In a spin coater's drip tray, this bowl catches resist flung off a 200 mm wafer 109 mm above the tray floor, and is lifted out by hand for washing in acetone and isopropanol. From that floor and the spindle axis, it goes over an island 86 mm across and 5 high, a 52 mm nose 12 high and a spindle with a 20 mm long cross pin; nitrogen rises round the spindle into the hub's skirt (28 mm bore, heights 26 to 42), and liquid leaves into a cup 67 mm behind, 22 mm inside, 27.8 outside, its floor at −1 and lip at 8. The 314 mm glass lid rests on it at 119 and, open, drips up to 142 mm behind the axis; a downward M8 magnet sits 100 mm in front, the tray (332 mm square, 5 deep) must hold 200 ml beside the bowl; 200 a year.

Acetone and isopropanol don't attack polypropylene, and 200 a year won't pay for a mould of this size, so the bowl is turned from a billet. It weighs about 2 kg.

The 10 mm wall leans outward by 15°. Its foot is then about 253 mm across and leaves 0.30 l of tray free. A straight wall at the rim's 314 mm would leave only 0.16 l, less than the spill. The mouth's radius of 147 mm catches the lid's drips.

The floor falls from both sides to a ring gutter with a 16 mm drain. The 20 mm spout ends level with the underside, so the bowl also stands flat on a bench. It hangs 8 mm deep in the cup with 1 mm of play all round, and needs no seal.

A 26 mm standpipe rises 14 mm into the skirt. Liquid stays out, and nitrogen leaves through the 1 mm gap. Cones guide the bowl over the nose and the cup. The spout ends level with the mouth of the cone round the cup, so a blunt end would land on the cup's lip if the bowl were more than 1 mm off. Its end therefore has a 1.5 mm chamfer at 45° outside, which finds the cup from 2.5 mm off.

The model, in build123d:

```python
"""Bowl."""

from math import cos, radians, sin, tan
from build123d import *

RIM_MID, RIM_R, RIM_Z, WALL_LEAN, FLOOR_Z = 152, 5, 119, 15, 41
GUTTER, GUTTER_R, DRAIN_Y, CROWN_Z, HEEL_R = (68, 14), 40, 67, 23, 6  # the floor falls to a gutter round its raised middle
PIPE_D, PIPE_BORE, PIPE_Z = 26, 22, 40  # standpipe inside the hub's skirt
RECESS_D, RECESS_H, RECESS_LEAD, PIPE_LEAD = 52.6, 14, 3, 4  # it is only set down over the housing's nose; cones lead it past the drive pin
DRAIN_D, SPOUT_D, SPOUT_LEAD, MOAT_D, MOAT_H, MOAT_LEAD = 16, 20, 1.5, 30, 9, 1.5  # a spout hangs in the drain socket's cup; its chamfered end finds the cup
MAGNET_AT, MAGNET_SEAT = (0, -100), (16, 3)  # tells a sensor under the deck that the bowl is in
M8 = (8, 1.25, 13, 6.8, 16)
KERB = 5
ISLAND_D = 86
UP = (Align.CENTER, Align.CENTER, Align.MIN)
CUT = Mode.SUBTRACT


def barrel(d, z0, z1, mode=Mode.ADD, at=(0, 0)):
    """Adds or cuts a cylinder between two heights."""
    with Locations((*at, min(z0, z1))):
        Cylinder(d / 2, abs(z1 - z0), align=UP, mode=mode)


def tapped(d, pitch, deep, core, drilled):
    """Cuts a tapped hole down from each current location."""
    barrel(d, 0, -deep, CUT)
    barrel(core, 0, -drilled, CUT)


def facing(x, y, z, way):
    return Plane((x, y, z), z_dir=way).location


def bowl_section():
    """The bowl's turned faces as chains of edges, x the radius and y the height: outside, hollow, and bore."""
    centre, out = Vector(RIM_MID, RIM_Z - RIM_R), Vector(cos(radians(WALL_LEAN)), -sin(radians(WALL_LEAN))) * RIM_R
    outer, inner, top = centre + out, centre - out, (RIM_MID, RIM_Z)
    heel, corner = [(p.X - (p.Y - z) * tan(radians(WALL_LEAN)), z) for p, z in ((outer, 0), (inner, FLOOR_Z))]
    foot, ceiling = (ISLAND_D / 2 + 2, 0), KERB + 1
    with BuildLine() as outside:
        FilletPolyline(foot, heel, outer, radius=HEEL_R)
        RadiusArc(outer, top, -RIM_R)
    with BuildLine() as hollow:
        RadiusArc(top, inner, -RIM_R)
        Line(inner, corner)
        FilletPolyline(corner, GUTTER, (PIPE_D / 2, CROWN_Z), radius=GUTTER_R)
        Line((PIPE_D / 2, CROWN_Z), (PIPE_D / 2, PIPE_Z))
    with BuildLine() as bore:
        Polyline(foot, (foot[0], ceiling), (RECESS_D / 2 + RECESS_LEAD, ceiling), (RECESS_D / 2, ceiling + RECESS_LEAD), (RECESS_D / 2, RECESS_H),
                 (PIPE_BORE / 2 + PIPE_LEAD, RECESS_H), (PIPE_BORE / 2, RECESS_H + 1.5 * PIPE_LEAD), (PIPE_BORE / 2, PIPE_Z))
    return outside.line, hollow.line, bore.line


with BuildPart() as bowl:
    with BuildSketch(Plane.XZ):
        with BuildLine():
            add(bowl_section())
            Line((PIPE_D / 2, PIPE_Z), (PIPE_BORE / 2, PIPE_Z))
        make_face()
    revolve(axis=Axis.Z)
    with Locations(facing(0, DRAIN_Y, 0, (0, 0, -1))):
        CounterSinkHole(MOAT_D / 2, MOAT_D / 2 + MOAT_LEAD, MOAT_H, 90)
    barrel(SPOUT_D, SPOUT_LEAD, MOAT_H, at=(0, DRAIN_Y))
    with Locations((0, DRAIN_Y, 0)):  # the spout's chamfered end
        Cone(SPOUT_D / 2 - SPOUT_LEAD, SPOUT_D / 2, SPOUT_LEAD, align=UP)
    barrel(DRAIN_D, 0, CROWN_Z, CUT, (0, DRAIN_Y))
    barrel(MAGNET_SEAT[0], 0, MAGNET_SEAT[1], CUT, MAGNET_AT)
    with Locations(facing(*MAGNET_AT, MAGNET_SEAT[1], (0, 0, -1))):
        tapped(*M8)

result = bowl.part
```
